This upright stands at the left front corner of a machine guard and also guides its door. Heights are from the floor.

Behind it, a cabinet leg offers M8 threads in 10 mm pads at 170 and 760 mm, and a guard rail ends on it at 902. On its inner side two cross rails end, at 1,555 and 1,900. All rails are 40 mm slotted aluminium with M8 threads in their ends.

The door's plastic blocks, 7.6 mm thick, reach 11.25 mm into the upright's inner side, on its middle line, and travel between 152 and 1,466 mm. A 6 mm pane enters its rear side by 11 mm. A stop for the door is clamped on the inner side at 98 to 122 mm. On top, at 1,920, a spring balancer is fixed with M8 and pulls with about 40 N. Nothing may interrupt the blocks' track.

Stock 40 mm profile with 8 mm slots already has what the door and pane need. The inner slot guides the blocks with 0.4 mm of play, the rear one takes the pane and its gasket, and a nut in the inner slot holds the stop. So I saw it to 1,860 mm, from 60 to 1,920 above the floor, machine its bolt holes and anodise it.

The bolts go right through the post, with their heads in 14 mm counterbores 19 deep. That leaves 21 mm under the head: an M8 × 35 gets 14 mm into a rail's end, an M8 × 30 gets 9 into a pad.

Along the door's travel all heads enter from the front. A 14 mm counterbore stays 0.75 mm short of the side slots' floor, so the track is unbroken. Only the two cross-rail bolts pass through the inner slot, above the blocks' highest point. The core is tapped M8 at the top.

The model, in CadQuery:

```python
"""Left post. The origin is on its middle line at half its length, 990 mm above the floor; z points up, +x to the inner side and -y to the front."""

import math
import cadquery as cq

PITCH = {8: 1.25}
CLEAR = {8: 9}

HEIGHT = 1920
PAD_T = 12
FRAME_TOP = 850
POST_PAD_Z = (170, 760)
TABLE_T = 20
TABLE_Z = FRAME_TOP + PAD_T + TABLE_T
PROFILE = 40
SLOT = 8
LIP = 4.5
SLOT_DEEP = 12.25
PROFILE_CORE = 6.8
BOLT_SEAT = 19
POST_LOW, HEADER_Z, TOP_Z, SILL_Z = 60, 1555, HEIGHT - PROFILE / 2, TABLE_Z + PROFILE / 2
FRONT_POST_L, FRONT_POST_Z = HEIGHT - POST_LOW, (HEIGHT + POST_LOW) / 2
SLOT_HALF = [(SLOT / 2, 0), (SLOT / 2, LIP), (10, LIP), (10, 7), (4.75, SLOT_DEEP)]  # across the slot, and depth
PROFILE_CORNER_R, PROFILE_VOID = 4, (15, 5)


def profile_section():
    h = PROFILE / 2
    slot = [(h - deep, u) for u, deep in SLOT_HALF] + [(h - deep, -u) for u, deep in SLOT_HALF[::-1]]
    return (
        cq.Sketch()
        .rect(PROFILE, PROFILE)
        .vertices()
        .fillet(PROFILE_CORNER_R)
        .reset()
        .push([cq.Location(cq.Vector(0, 0, 0), cq.Vector(0, 0, 1), angle) for angle in (0, 90, 180, 270)])
        .polygon([*slot, slot[0]], mode="s")
        .reset()
        .circle(PROFILE_CORE / 2, mode="s")
        .rarray(2 * PROFILE_VOID[0], 2 * PROFILE_VOID[0], 2, 2)
        .circle(PROFILE_VOID[1] / 2, mode="s")
        .reset()
    )


def through_bolt(mouth, inward, levels, seat=BOLT_SEAT):
    """A sunk M8 through the profile, with its head at the mouth."""
    spots = [(0, z - FRONT_POST_Z) for z in levels]
    pocket = mouth.pushPoints(spots).circle(14 / 2).extrude(inward * seat)
    hole = mouth.pushPoints(spots).circle(CLEAR[8] / 2).extrude(inward * (PROFILE + 0.5))
    return pocket.union(hole)


length = FRONT_POST_L
thread_depth = math.ceil(2 * (9 + 2 * PITCH[8])) / 2

left = cq.Workplane("YZ", origin=(-PROFILE / 2, 0, 0))
front = cq.Workplane("XZ", origin=(0, -PROFILE / 2, 0))
top = cq.Workplane("XY", origin=(0, 0, length / 2))

result = (
    cq.Workplane("XY")
    .placeSketch(profile_section())
    .extrude(length / 2, both=True)
    .cut(through_bolt(left, 1, (HEADER_Z, TOP_Z)))
    .cut(through_bolt(front, -1, (*POST_PAD_Z, SILL_Z)))
    .cut(top.circle(8 / 2).extrude(-thread_depth))
)
```
